The last gear of a robot cleaner's brush drive turns the roller at 1,100 rpm, and lets the owner tilt the roller out by 8.6 degrees. With z = 0 at the toothed face next to the roller and z rising toward the gearbox cover, a 20-tooth idler of module 0.6 and profile shift -0.3 lies 13.8 mm away from z 0 to 3.5, a ball bearing of 10 mm bore sits from z -5 to -10, and the cover has a 4.15 mm hole from z 4 to 6. The roller's peg, 4.5 mm long, is 6 mm square for its first 2.2 mm and then tapers by 12 degrees a side to its tip; it enters at z -10.5, with 0.8 mm more of the same square outside, and is pushed inward by about 3 N; torque is 0.055 N m, or 0.15 at the current limit, the roller may shift only 0.1 mm endways, and 200,000 gears are needed a year.

Centres of 13.8 mm against 20 teeth of module 0.6 give 26 teeth here, with a shift of +0.3 to suit the idler. The tooth force is 0.15 / 0.0078 = 19 N at the limit and 7 N in normal running, light enough for moulded acetal, so gear, shaft and socket are one piece.

The shaft is 10.03 mm where it presses into the bearing, behind a 12 mm shoulder. A 4 mm stub steadies the other end in the cover.

The square socket is 6.35 mm wide. Its play, with the peg's short square land and the taper beyond, lets the roller tilt out: turned 8.6 degrees about the land's middle, the peg has the land's leading corner 1.74 mm deep, and from there to the mouth's opposite edge it needs 6 / cos 8.6° + 1.74 tan 8.6° = 6.33 mm. The drafted socket gives the same 6.33 mm, so this is the limit; drawing the peg out by 0.3 mm as it tilts frees it by 0.05 mm. About 0.85 mm of wall remains at the socket's corners, the thinnest place.

The socket is deeper than the peg, to keep the section even. So a 2.4 mm stud stands on its floor and ends 0.1 mm from the peg's tip. Its shank takes the 3 N at under 1 MPa, and its rounded tip lets the peg tilt.

The part in CadQuery (millimetres):

```python
"""Brush gear. The stud in its socket takes the inward push of the roller's peg, so that the roller hardly shifts endways."""

from math import acos, cos, pi, radians, sin, tan, degrees
import cadquery as cq

DRAFT = 0.6
TIGHT = 0.03  # press fit, on the diameter; in plastic it only locates, and a shoulder or knurl holds
MODULE, PRESSURE, BACKLASH, SHIFT = 0.6, 20, 0.06, 0.3
BRUSH_T = 26
FACE, LEVELS = 3.5, (3, 7, 11)
CASE_H = 17
BEARING = (10, 19, 5)  # 6800
PEG = 6
PEG_PLAY = 0.35
PEG_L, PEG_FLOOR, THRUST_D, THRUST_PLAY = 4.5, 1.5, 2.4, 0.1  # the peg's tip bears on a stud that stands on the socket's floor


def polar(r, az):
    return r * cos(radians(az)), r * sin(radians(az))


def gear(teeth, shift=0, module=MODULE):
    """Involute teeth of 20 degrees."""
    pitch_r = module * teeth / 2
    base, tip, root = pitch_r * cos(radians(PRESSURE)), pitch_r + module * (1 + shift), pitch_r - module * (1.25 - shift)

    def involute(r):
        a = acos(min(base / r, 1))
        return tan(a) - a

    def half(r):
        return degrees((pi / 2 + 2 * shift * tan(radians(PRESSURE)) - BACKLASH / module) / teeth + involute(pitch_r) - involute(r))

    flank = (root, (root + tip) / 2, tip)
    profile = cq.Workplane("XY")
    for k in range(teeth):
        a = 360 * k / teeth
        up, down = [polar(r, a - half(r)) for r in flank], [polar(r, a + half(r)) for r in flank[::-1]]
        profile = profile.lineTo(*up[0]) if k else profile.moveTo(*up[0])
        profile = profile.threePointArc(up[1], up[2]).lineTo(*down[0]).threePointArc(down[1], down[2])
    return profile.close()


shoulder = 1 + BEARING[2] - LEVELS[2]
mouth = shoulder - BEARING[2] - 0.5
slope = tan(radians(DRAFT))

collar_r = BEARING[0] / 2 + 1
seat_r = (BEARING[0] + TIGHT) / 2
hub = (
    cq.Workplane("XZ")
    .polyline([
        (0, 0),
        (collar_r, 0),
        (collar_r + shoulder * slope, shoulder),
        (seat_r, shoulder),
        (seat_r, mouth),
        (0, mouth),
    ])
    .close()
    .revolve(360, (0, 0), (0, 1))
)

socket = (
    cq.Workplane("XY", origin=(0, 0, mouth))
    .placeSketch(cq.Sketch().rect(PEG + PEG_PLAY, PEG + PEG_PLAY).vertices().fillet(0.8))
    .extrude(PEG_FLOOR - mouth, taper=DRAFT)
)

stud_tip = mouth + PEG_L + THRUST_PLAY
stud = (
    cq.Workplane("XZ")
    .polyline([
        (0, PEG_FLOOR),
        (THRUST_D / 2, PEG_FLOOR),
        (THRUST_D / 2 - (PEG_FLOOR - stud_tip) * slope, stud_tip),
        (0, stud_tip),
    ])
    .close()
    .revolve(360, (0, 0), (0, 1))
    .edges("<Z")
    .fillet(1)
)

wheel = (
    gear(BRUSH_T, SHIFT)
    .extrude(FACE)
    .union(hub)
    .union(cq.Workplane("XY", origin=(0, 0, FACE)).circle(7 / 2).extrude(0.3))
    .union(cq.Workplane("XY", origin=(0, 0, FACE)).circle(4 / 2).extrude(CASE_H - LEVELS[2] - FACE))
    .cut(socket)
    .union(stud)
)

result = wheel
```
